A six-axis arm stands on this foot. Heights are from its underside, angles from its connector. Below lies a plate with six M10 threads on a 216 mm circle from 30°, and 8 mm pins on that circle at 120° and 300°. From above, the first joint's spigot, 179.9 mm across, enters and must rest at height 35. It has twelve radial M6 threads at height 55 from 15°, and a 4 mm index pin at 60°, height 62. The joint's shell turns just above, from height 66. An M20 × 1.5 panel connector faces outward at 0°, height 20, and is tightened with a 23 mm box spanner; its wires go up the middle. The arm tilts the foot with 685 N m and twists it with up to 1,140 N m. 200 a year, indoors.

Nearly everything here is round about one axis and hollow, so the foot is turned from 6061 hollow bar. It is 240 mm across below and ends at height 65, 1 mm under the turning shell.

The 160 mm bore opens to 180 mm at height 35. The 10 mm ledge carries the spigot, and a 7 mm wall round it takes twelve countersunk screws. A notch 4.1 mm wide fits the index pin.

A cone spreads the load to the bolt circle. Six 50 mm pockets are milled down to a 16 mm flange, which gives the M10 heads and their key room without touching the socket's wall. Tilting loads a bolt with 4 × 685 / (6 × 0.216) = 2.1 kN. Five 36 mm pockets lie between them, two of them over the pins.

The connector sits in a 35 mm spot face, wide enough for the box spanner.

CAD program (build123d, mm):

```python
"""Foot. Stands on z = 0: a cone with pockets for its bolts, the socket for the base joint and the seat of the arm's connector."""

import math
from dataclasses import dataclass
from build123d import *

GAP = 1  # between two shells that turn on each other
SHRINK_FIT = 0.08
DOWEL_PLAY = 0.02
CLEAR = {3: 3.4, 4: 4.5, 5: 5.5, 6: 6.6, 8: 9, 10: 11, 12: 13.5}
SUNK_HEAD, SUNK_BELOW = 2.24, 0.4  # ISO 10642 head over the thread's size; its top under the surface


@dataclass(frozen=True)
class Stack:
    """Shaft end, brake, encoders and driver, which joints of like size share"""
    name: str
    journal: float
    collar: float
    hub: float  # seats of wave generator and brake disc
    hub_press: float  # in the wave generator's H7 bore
    flats: float
    ring_seat: float
    shaft_bore: float
    tube: float
    tube_bore: float
    tail_bearing: tuple  # on the tube's end: bore, outside
    bearing: float
    inner_ring: float
    brake: float
    brake_h: float
    brake_circle: float
    brake_screw: int
    encoder: float
    circle: float  # pillars
    screw: int
    hexagon: float
    spacer: float
    top_pillar: float
    bell: float  # inside the end bell
    boss: float  # of the bell, under the driver's transistors
    board: float
    cap_wall: float
    groove: float  # depth of the ring in the cap
    lead_slot: float

    low_pillar = property(lambda s: s.brake_h + 1 + RING_H + 1 + READER_H)


@dataclass(frozen=True)
class JointSize:
    """A joint stands on z = 0 with its output below, its cap above and its side port toward +x."""
    name: str
    stack: Stack
    d: float
    length: float
    port_z: float
    port: float  # from the axis to the port's face
    rim: float  # height of the slanted rim on the axis
    slant: float
    crown: float
    band: float
    wall: float
    socket: float
    depth: float
    radial: tuple  # screws in the socket: size, length, count
    disc: float
    gear: float  # the reducer's flange
    gear_nose: float
    gear_out: float
    gear_cup: float
    gear_h: float
    gear_flange: float
    gear_circle: float
    gear_screw: tuple  # size, length into the shell, length into the carrier
    out_circle: float
    out_screw: tuple
    dowel: tuple  # clocks the cartridge: size, length
    plate: float
    carrier_flange: float
    carrier: float
    ledge: float
    stator: float
    rotor: float
    stator_h: float
    ratio: int

    port_d = property(lambda j: j.d - 2 * BAND_T)
    stator_seat = property(lambda j: j.stator - SHRINK_FIT)
    screw_z = property(lambda j: j.band / 2 - 1)  # radial screws, from the socket's mouth
    seal_z = property(lambda j: j.depth - 4.5)
    seam_seat = property(lambda j: j.socket + 8)  # of the lip seal in the turning seam
    flange_z = property(lambda j: -GAP - j.depth)
    out_z = property(lambda j: j.flange_z + j.disc)
    gear_z = property(lambda j: j.out_z + j.gear_h)
    ledge_z = property(lambda j: j.gear_z + j.plate + j.carrier_flange)
    front_z = property(lambda j: j.gear_z + SEAL_W)  # front bearing
    stator_z = property(lambda j: j.front_z + BEARING_W + 2)
    rear_z = property(lambda j: j.stator_z + j.stator_h + 2)  # rear bearing
    lead_z = property(lambda j: j.rear_z + 3)  # where the leads leave the stator's outlet
    lead_r = property(lambda j: (j.stator - j.stack.lead_slot + 1) / 2)
    back_z = property(lambda j: j.rear_z + BACK_WALL)
    ring_z = property(lambda j: j.back_z + j.stack.brake_h + 1)
    plate_z = property(lambda j: j.back_z + j.stack.low_pillar)
    board_z = property(lambda j: j.plate_z + PLATE_T + j.stack.spacer)
    tube_z = property(lambda j: j.board_z - 3)
    rim_plane = property(lambda j: Plane(Pos(0, 0, j.rim) * Rot(0, -j.slant, 0)))


BAND_T = 2
BEARING_W = 7
SEAL_W = 5
BACK_WALL = 10
RING_H = 8
READER_H = 3
PLATE_T = 2
INDEX_Z = 3
NOTCH = (4.1, 5.5)
LARGE = Stack("Large", journal=40, collar=44, hub=38, hub_press=0.04, flats=35, ring_seat=34, shaft_bore=30, tube=28, tube_bore=22, tail_bearing=(25, 32), bearing=52, inner_ring=44.4,
              brake=86, brake_h=22, brake_circle=74, brake_screw=25, encoder=66, circle=96, screw=4, hexagon=7, spacer=10, top_pillar=51,
              bell=106, boss=74, board=124, cap_wall=3, groove=2.4, lead_slot=14)
SHOULDER = JointSize("Shoulder", LARGE, d=198, length=232, port_z=112, port=140, rim=168, slant=27, crown=22, band=22, wall=6, socket=180, depth=30,
                     radial=(6, 16, 12), disc=14, gear=180, gear_nose=148, gear_out=124, gear_cup=114, gear_h=68, gear_flange=10, gear_circle=164,
                     gear_screw=(8, 40, 25), out_circle=82, out_screw=(12, 30), dowel=(6, 40), plate=7, carrier_flange=11, carrier=142, ledge=14,
                     stator=120, rotor=76, stator_h=50, ratio=160)
FOOT_D, FOOT_H, FOOT_FLANGE, FOOT_CIRCLE, FOOT_BORE = 240, 66, 16, 216, 160
FOOT_POCKETS = [(30 + 60 * k, 50) for k in range(6)] + [(60 * k, 36) for k in range(1, 6)]  # degrees, across
FOOT_DOWELS = (120, 300)
FOOT_SOCKET_Z = 20
FOOT_SOCKET_X = 104
FOOT_SPOT_FACE = 35
FOOT_PIN = (8, 20)  # a round dowel places the foot and a diamond pin clocks it
BASE = (Align.CENTER, Align.CENTER, Align.MIN)


def polar(r, degrees, z=0):
    return Vector(r * math.cos(math.radians(degrees)), r * math.sin(math.radians(degrees)), z)


def outline(points, plane=Plane.XY):
    """A closed sketch through points (u, v); a third number is a chamfer there or, if negative, a radius."""
    with BuildSketch(plane) as sketch:
        with BuildLine():
            Polyline([p[:2] for p in points], close=True)
        make_face()
        for u, v, size in (p for p in points if len(p) == 3):
            corner = sketch.vertices().sort_by_distance((u, v, 0))[0]
            chamfer(corner, size) if size > 0 else fillet(corner, -size)
    return sketch.sketch


def turned(points, mode=Mode.ADD, at=Plane.XY):
    """Revolves a half section of (diameter, z) points about the z axis of at."""
    half = outline([(p[0] / 2, *p[1:]) for p in points], Plane(at.origin, at.x_dir, -at.y_dir))
    revolve(half, Axis(at.origin, at.z_dir), mode=mode)


def circle_of(d, count, z=0, start=0, down=False):
    """Places on a bolt circle, looking up or down."""
    return [Pos(polar(d / 2, start + 360 * k / count, z)) * Rot(180 * down, 0, 0) for k in range(count)]


def round_about(d, count, z, start=0):
    """Places round a barrel, looking outward."""
    return [Rot(0, 0, start + 360 * k / count) * Pos(d / 2, 0, z) * Rot(0, 90, 0) for k in range(count)]


def sink(places, section):
    """Cuts a hole of this half section (radius, depth) at each place."""
    tool = Solid.revolve(Face(Wire.make_polygon([(r, 0, -depth) for r, depth in section])), 360, Axis.Z)
    with Locations(*places):
        add(tool, mode=Mode.SUBTRACT)


def drilled(places, d, depth):
    sink(places, [(0, 0), (d / 2, 0), (d / 2, depth), (0, depth)])


def countersunk(places, size, depth):
    mouth, r = SUNK_HEAD * size / 2 + SUNK_BELOW, CLEAR[size] / 2
    sink(places, [(0, -0.5), (mouth + 0.5, -0.5), (r, mouth - r), (r, depth), (0, depth)])


def socket_screws(j, d):
    """Places of the radial screws on diameter d, for a socket whose mouth is z = 0 and looks up."""
    return round_about(d, j.radial[2], -j.screw_z, 180 / j.radial[2])


def index_place(j, d, z=-INDEX_Z):
    """Likewise the place of the one pin that clocks spigot and socket, between two screws"""
    return round_about(d, 1, z, 720 / j.radial[2])[0]


def socket(j, mouth):
    """The bore that takes a joint's spigot, with its lead-in, its ring of countersunk holes and the notch for the index pin."""
    turned([(0, 0), (j.socket + 2, 0), (j.socket, -1), (j.socket, -j.depth), (0, -j.depth)], Mode.SUBTRACT, mouth)
    countersunk([mouth.location * p for p in socket_screws(j, j.port_d)], j.radial[0], (j.port_d - j.socket) / 2 + 1)
    with Locations(mouth.location * index_place(j, j.socket - 2, 0)):
        Box(2 * NOTCH[1], NOTCH[0], (j.port_d - j.socket) / 2 + 2, align=BASE, mode=Mode.SUBTRACT)


def foot_dowels(z, down=False):
    return [Pos(polar(FOOT_CIRCLE / 2, a, z)) * Rot(180 * down, 0, 0) for a in FOOT_DOWELS]


j, top = SHOULDER, FOOT_H - GAP
with BuildPart() as foot:
    turned([(FOOT_BORE, 0, 0.5), (FOOT_D, 0, 1), (FOOT_D, FOOT_FLANGE + 2), (j.port_d, top - 20), (j.port_d, top, 0.3), (FOOT_BORE, top)])
    socket(j, Plane.XY.offset(top))
    for angle, d in FOOT_POCKETS:
        drilled([Pos(polar((j.d + d) / 2 - 1, angle, top))], d, top - FOOT_FLANGE)
    drilled(circle_of(FOOT_CIRCLE, 6, FOOT_FLANGE, 30), CLEAR[10], FOOT_FLANGE)
    drilled(foot_dowels(FOOT_FLANGE), FOOT_PIN[0] + DOWEL_PLAY, FOOT_FLANGE)
    drilled(round_about(FOOT_D, 1, FOOT_SOCKET_Z), FOOT_SPOT_FACE, FOOT_D / 2 - FOOT_SOCKET_X)  # takes a 23 mm box spanner
    drilled(round_about(FOOT_D, 1, FOOT_SOCKET_Z), 20, 45)

result = foot.part
```
